- Front end of a servo motor: it centres the motor on the machine and holds the front bearing and shaft seal. Datum: the mounting face, positive into the motor.
- Machine: 82 mm square seat, 50 H7 bore, four M6 screws on a 95 mm circle at the corners.
- Seal 17 × 28 × 6, pressed in from outside, from 1 to 7.
- Bearing 40 × 12, from 10.5 to 22.5; its outer ring must slide. A wave spring, 39 mm across, pushes it with 80 N from a seat at 8.5.
- Stator housing: joint at 8, bore 71, O-ring 68 × 1.5. Four M4 tie screws at x ±36, y ±22.5 end at 2. A 5 mm dowel stands at (22.5, -36).
- Windings begin at 25.5.
- Radial load at the bearing: 475 N. Water jets outside.
- 10,000 a year.

The seat, bearing and housing must share one axis, and the volume pays for a die, so this is an A380 die casting with turned fits. Bearing seat and rear spigot are turned in one chucking.

- The bearing seat is 40.02 mm, so the outer ring slides under its spring. It ends at 23, clear of the windings.
- The spigot is 70.96 mm, for 0.04 mm of play in the housing, with the O-ring groove on it.
- A solid block between bearing and spigot would be thick metal that cools slowly and turns porous. A ring-shaped well, cored from behind to 3.5 mm from the mounting face, leaves a bearing hub about 3 mm thick at its tip. Six ribs of 2.5 mm tie it to the spigot.
- M4 threads cut straight into the casting would be weak at under 6 mm of engagement. The 6 mm holes take self-tapping steel inserts. The holes stop 0.8 mm short of the mounting face, which stays closed.

The model, in CadQuery:

```python
"""Front flange."""

from math import radians, tan
import cadquery as cq

FLANGE, FLANGE_T, FLANGE_R, FLANGE_DRAFT = 82, 8, 7, 1
MARK_D, MARK_DEPTH, MARK_Y = 5.5, 0.2, 25  # two round flats on one edge
MOUNT_PCD, MOUNT_HOLE = 95, 6.6  # four M6 screws of the machine
PILOT_D, PILOT_H = 50, 2.5  # centring pilot 50 j6
RECESS_D, RECESS_FLOOR = 41, 1
SEAL_D, SEAL_W = 28, 6  # rotary shaft seal 17 x 28 x 6, form AS of DIN 3760
THROAT_D = 25  # shoulder behind the seal
SPRING_AT = 8.5
BEARING_HUB_D, BEARING_HUB_END = 46, 23
WELL_D, WELL_FLOOR, RIB_T, RIBS = 63.5, 3.5, 2.5, 6  # ribbed well round the bearing hub
LEAD_IN, CORE_DRAFT, CAST_R, SOFT_R = 0.5, 2.5, 1.5, 0.7
FRONT_SEAT_D = 71
TIE_X = 36
TIE_Y = 22.5
INSERT_HOLE = 6
INSERT_DRILLED = 7.2
DOWEL_D = 5
DOWEL_L = 10
DOWEL_HOLE = 6.5
DOWEL_PRESS = 0.02
SPIGOT_L, SPIGOT_PLAY = 6, 0.04
GROOVE_W = 2
GROOVE_DEPTH = 1.2
GROOVE_LAND = 2
FRONT_BEARING = (17, 40, 12, 24.4)  # 6203: bore, outside, width, inner ring
FRONT_BEARING_SEAT = FRONT_BEARING[1] + 0.02  # the outer ring slides here
DOWEL = (TIE_Y, -TIE_X)
MARKS = [(-MARK_Y, FLANGE_T / 2), (MARK_Y, FLANGE_T / 2)]
MARK_X = FLANGE / 2 - FLANGE_T / 2 * tan(radians(FLANGE_DRAFT)) - MARK_DEPTH
AXIS = (0, 0, 0), (0, 1, 0)  # the z axis, as the XZ workplane sees it


def half_section(points):
    """A section to revolve about z, from (diameter, z) points."""
    return cq.Workplane("XZ").polyline([(d / 2, z) for d, z in points]).close()


def cored_ring(inside, outside, floor, depth, angle):
    """The section of a ring-shaped hollow in a casting: drafted toward +z, and rounded at its floor."""
    flare = 2 * depth * tan(radians(angle))
    points = [(inside / 2, floor), (outside / 2, floor), ((outside + flare) / 2, floor + depth), ((inside - flare) / 2, floor + depth)]
    section = cq.Sketch().polygon(points + points[:1]).vertices("<Y").fillet(CAST_R)
    return cq.Workplane("XZ").placeSketch(section)


def spigot_cut(seat_d, root, way):
    """What is turned off round a spigot that enters a seat: its fit, O-ring groove and lead-in."""
    d, groove, clear = seat_d - SPIGOT_PLAY, seat_d - 2 * GROOVE_DEPTH, seat_d + 6
    points = [(d, 0), (d, GROOVE_LAND), (groove, GROOVE_LAND), (groove, GROOVE_LAND + GROOVE_W), (d, GROOVE_LAND + GROOVE_W),
              (d, SPIGOT_L - LEAD_IN), (d - 2 * LEAD_IN, SPIGOT_L), (clear, SPIGOT_L), (clear, 0)]
    return half_section([(dia, root + way * z) for dia, z in points])


def disc(d, z, height):
    return cq.Workplane("XY", origin=(0, 0, z)).circle(d / 2).extrude(height)


def flange_casting():
    plate = cq.Sketch().rect(FLANGE, FLANGE).vertices().fillet(FLANGE_R)
    hub_l = BEARING_HUB_END - WELL_FLOOR
    hub_foot = BEARING_HUB_D + 2 * hub_l * tan(radians(CORE_DRAFT))
    casting = (
        cq.Workplane("XY")
        .placeSketch(plate)
        .extrude(FLANGE_T, taper=FLANGE_DRAFT)
        .faces(">Z")
        .edges()
        .fillet(SOFT_R)
        .union(disc(PILOT_D, -PILOT_H, PILOT_H))
        .union(disc(FRONT_SEAT_D, FLANGE_T, SPIGOT_L))
        .union(disc(hub_foot + 2, WELL_FLOOR, hub_l))
    )
    well = cored_ring(hub_foot, WELL_D, WELL_FLOOR, hub_l + 1, CORE_DRAFT).revolve(360, *AXIS)
    rib = (
        cq.Workplane("XY", origin=(0, 0, WELL_FLOOR))
        .center(FRONT_SEAT_D / 4, 0)
        .rect(FRONT_SEAT_D / 2, RIB_T)
        .extrude(FLANGE_T, taper=CORE_DRAFT)
    )
    for k in range(RIBS):
        well = well.cut(rib.rotate((0, 0, 0), (0, 0, 1), 360 / RIBS * k))
    return casting.cut(well)


seat = FRONT_BEARING_SEAT
bore = half_section([
    (0, -PILOT_H), (RECESS_D + 2 * LEAD_IN, -PILOT_H), (RECESS_D, LEAD_IN - PILOT_H), (RECESS_D, RECESS_FLOOR),
    (SEAL_D + 2 * LEAD_IN, RECESS_FLOOR), (SEAL_D, RECESS_FLOOR + LEAD_IN), (SEAL_D, RECESS_FLOOR + SEAL_W),
    (THROAT_D, RECESS_FLOOR + SEAL_W), (THROAT_D, SPRING_AT), (seat, SPRING_AT), (seat, BEARING_HUB_END - LEAD_IN),
    (seat + 2 * LEAD_IN, BEARING_HUB_END), (0, BEARING_HUB_END)])
pilot_lead_in = half_section([(PILOT_D - 2 * LEAD_IN, -PILOT_H), (PILOT_D, -PILOT_H), (PILOT_D, LEAD_IN - PILOT_H)])
joint = cq.Workplane("XY", origin=(0, 0, FLANGE_T))
edge = cq.Workplane("YZ", origin=(MARK_X, 0, 0))

flange = (
    flange_casting()
    .cut(bore.revolve(360, *AXIS))
    .cut(pilot_lead_in.revolve(360, *AXIS))
    .cut(spigot_cut(FRONT_SEAT_D, FLANGE_T, 1).revolve(360, *AXIS))
    .cut(joint.polarArray(MOUNT_PCD / 2, 45, 360, 4).circle(MOUNT_HOLE / 2).extrude(-FLANGE_T))
    .cut(joint.rarray(2 * TIE_X, 2 * TIE_Y, 2, 2).circle(INSERT_HOLE / 2).extrude(-INSERT_DRILLED))
    .cut(edge.pushPoints(MARKS).circle(MARK_D / 2).extrude(1))
    .cut(joint.pushPoints([DOWEL]).circle((DOWEL_D - DOWEL_PRESS) / 2).extrude(-DOWEL_L / 2))
    .cut(joint.pushPoints([DOWEL]).circle((DOWEL_D - 0.2) / 2).extrude(-DOWEL_HOLE))
)

result = flange
```
